This is the forearm of a robot arm, between elbow and wrist. Datum: the elbow-side joint face, z = 0, with z toward the wrist.

- Elbow side: a socket with a 63 mm pilot, 3.8 mm deep, and a 3 mm key standing 2.3 mm from its floor at +x, 29.5 mm out. A 12 mm wide V clamp grips a 72 mm rim with a 15° flank. The skin beside it is 92 mm.
- Wrist side: a rim with its face at z = 267.9, 74 mm outside, 68 mm bore, 8.8 mm deep.
- Eight radial M3 screws at z = 271.9: 22.5, 67.5, 112.5, 165, 195, 247.5, 292.5 and 337.5°.
- A rubber band over that rim presses on a shoulder at z = 267.5.
- Three 1.6 mm leads pass inside.
- Bending up to 150 N m from the elbow's drive, and up to 362 N m when the braked elbow is forced back until its brake slips; every gram loads the shoulder.
- 4,000 a year.

Mass counts here, but both ends need thick metal: a clamp rim at one, threads for M3 at the other. The tube is therefore turned from heavy extruded 6061-T6, thick at its ends and thin between.

The ends keep a 59 mm bore. From z = 18 to 260 the inside is relieved to 68 mm, which saves 898 mm² × 242 mm × 2.7 g/cm³ = 0.59 kg. Outside, the 92 mm collar tapers to 75 mm, leaving a 3.5 mm wall.

The weakest section is the 4 mm neck behind the clamp rim, with 150,000 × 33.5 / 394,000 = 13 MPa under the drive and 362,000 × 33.5 / 394,000 = 31 MPa as the brake slips. 6061-T6 yields at about 240 MPa. A 5 kg load at its end bends the tube by about 0.01 mm.

At the wrist a spigot 8.4 mm long slips into the rim. Its 4.5 mm wall is tapped through for the eight screws. At the elbow a 3.5 mm spigot centres the tube, and a 3.1 mm notch through it takes the key.

The model, in CadQuery:

```python
"""Lower tube."""

import math
import cadquery as cq

LOWER_ARM = 392.2
WRIST_DROP = 99.7
LEAD_IN, EDGE = 0.5, 0.3
SLIP = 0.025
CLAMP_WIDTH = 12
VEE_DEPTH, VEE_TIP, VEE_ANGLE = 2.5, 2.8, 15
SPIGOT_LENGTH = 3.5
NOTCH_WIDTH, NOTCH_DEPTH, NOTCH_CORNER = 3.1, 3.4, 1.3
CLAMP_SKIN, CLAMP_FLANGE, CLAMP_PILOT, CLAMP_BORE = 46, 36, 31.5, 29.5
RIM_WIDTH, RIM_LENGTH, RIM_OUTSIDE = 8, 7.6, 37
RIM_PILOT, RIM_BORE, RIM_SPIGOT = 34, 29.5, 8.4
RIM_SCREW, RIM_SCREWS, RIM_ODD, RIM_SCREW_AT = 3, 8, 15, 4
SMALL_FACE = 44.4
SMALL_PORT = round(WRIST_DROP - SMALL_FACE - RIM_LENGTH, 1)
TUBE_RADIUS, TUBE_COLLAR, TUBE_FLARE, TUBE_INSIDE = 37.5, 6, 9, 34
BEND_RUN = 63
TUBE_LENGTH = LOWER_ARM - BEND_RUN - CLAMP_WIDTH / 2 - (SMALL_PORT + RIM_LENGTH)


def spaced(count, first=0):
    return [first + 360 * k / count for k in range(count)]


def chamfered(corners):
    """The points of an outline; a corner's third number is its chamfer."""
    points = []
    for before, here, after in zip(corners[-1:] + corners, corners, corners[1:] + corners[:1]):
        if len(here) == 2:
            points.append(here)
            continue
        for other in (before, after):
            share = here[2] / math.dist(here[:2], other[:2])
            points.append(tuple(a + (b - a) * share for a, b in zip(here[:2], other)))
    return points


RIM_ANGLES = [RIM_ODD, *spaced(RIM_SCREWS, 180 / RIM_SCREWS)[1:-1], -RIM_ODD]  # two screws stand closer, so that a rim fits one way only


def flared_end():
    """Corners of a tube's flared end, from the bore to the plain tube."""
    shoulder = CLAMP_WIDTH / 2
    neck = CLAMP_FLANGE - VEE_DEPTH
    pilot = CLAMP_PILOT - SLIP
    return [
        (CLAMP_BORE, -SPIGOT_LENGTH, EDGE),
        (pilot, -SPIGOT_LENGTH, LEAD_IN),
        (pilot, 0),
        (CLAMP_FLANGE, 0, EDGE),
        (CLAMP_FLANGE, VEE_TIP),
        (neck, VEE_TIP + VEE_DEPTH * math.tan(math.radians(VEE_ANGLE))),
        (neck, shoulder),
        (CLAMP_SKIN, shoulder, EDGE),
        (CLAMP_SKIN, shoulder + TUBE_COLLAR, 1),
        (TUBE_RADIUS, shoulder + TUBE_COLLAR + TUBE_FLARE, 2),
    ]


def lower_tube_section():
    end, spigot = TUBE_LENGTH, RIM_PILOT - SLIP
    shoulder = end + RIM_LENGTH - RIM_WIDTH  # the rubber band presses on it
    wrist = [
        (TUBE_RADIUS, shoulder),
        (RIM_OUTSIDE, shoulder),
        (RIM_OUTSIDE, end),
        (spigot, end),
        (spigot, end + RIM_SPIGOT, LEAD_IN),
        (RIM_BORE, end + RIM_SPIGOT, EDGE),
    ]
    relief = [(RIM_BORE, end - 8), (TUBE_INSIDE, end - 8), (TUBE_INSIDE, 18), (RIM_BORE, 18)]
    return flared_end() + wrist + relief


tube = cq.Workplane("XZ").polyline(chamfered(lower_tube_section())).close().revolve(360, (0, 0), (0, 1))

# The notch in a spigot that takes the key pin.
notch = (
    cq.Workplane("YZ", origin=(CLAMP_BORE - 1, 0, -SPIGOT_LENGTH))
    .rect(NOTCH_WIDTH, 2 * NOTCH_DEPTH)
    .extrude(4)
    .edges("|X")
    .fillet(NOTCH_CORNER)
)
tube = tube.cut(notch)

screw_hole = (
    cq.Workplane("YZ", origin=(RIM_BORE - 1, 0, TUBE_LENGTH + RIM_SCREW_AT))
    .circle(RIM_SCREW / 2)
    .extrude(RIM_PILOT - RIM_BORE + 2)
)
for angle in RIM_ANGLES:
    tube = tube.cut(screw_hole.rotate((0, 0, 0), (0, 0, 1), angle + 180))

result = tube
```
